This piece closes a truck's load axle from above, one on each side. Lengths run from the wheel's axis, widths from the truck's middle, heights from the floor.

The walls under it end at 350 mm:
- side plate, 565 to 605 out, offering a seat from 520 to 230 behind the axis
- cross wall, 230 to 200 behind
- wheel arm, 485 to 525 out, from 200 behind to 180 ahead
- front wall, 160 to 180 ahead
- a rib outside the side plate, 385 behind, reaching 677 out

The wheel is 380 mm in diameter, 533 to 725 out, its axis 190 up. A cab girder comes down inside 250 out, and the cab's floor to 410 up. Nothing may pass 773 out.

The wheel carries up to 60 kN, 124 mm outside the arm's middle. A floor plate at 90 to 110 mm shares that moment. Indoor use; 800 a year.

The wheel's overhang gives 60 kN x 0.124 m = 7.4 kN m. Top and floor plates take it as a couple 260 mm apart, 29 kN each. Along the 380 mm seam with the arm that is only 4 MPa in 20 mm plate. I use S355, cut flat and welded to all the walls.

The outline follows the neighbours. The inner edge is 265 mm out, 15 clear of the girder. A strip 105 mm wide runs back along the side plate. Outside it, the edge slants out to 725 mm, level with the tyre, and covers the rib.

Behind the wheel, the plate stops 130 mm short of the axis, which leaves 16 mm to the tyre. Beside the wheel it ends at 525 mm, 8 clear of the tyre's side. Its top is at 370 mm, 40 below the cab floor. The outline has no handed features, so the same piece turned over serves the other side.

CAD program (CadQuery, mm):

```python
"""Axle top, as it lies on the right side.

x runs out from the truck's middle, y forward from a line 2220 mm behind the wheel's axis,
and z up from the plate's underside, which is 350 mm above the floor.
"""

import cadquery as cq

HALF = 605
WALL_T = 20
LOAD_OUT = 725
AXLE_REAR = 1700
AXLE_FRONT = 2400
ARM_OUT = 525
WELL_HALF = 265


def extruded_outline(height, *corners):
    """A plate with straight sides; a corner's third number is its radius."""
    body = cq.Workplane("XY").polyline([c[:2] for c in corners]).close().extrude(height)
    for corner in corners:
        if len(corner) > 2:
            x, y, radius = corner
            body = body.edges(cq.selectors.NearestToPointSelector((x, y, height / 2))).fillet(radius)
    return body


plate = extruded_outline(
    WALL_T,
    (WELL_HALF, 1900, 20),
    (500, 1900, 20),
    (500, AXLE_REAR),
    (HALF, AXLE_REAR),
    (LOAD_OUT, 1900, 80),
    (LOAD_OUT, 2090, 15),
    (ARM_OUT, 2090, 5),
    (ARM_OUT, AXLE_FRONT),
    (WELL_HALF, AXLE_FRONT),
)

result = plate
```
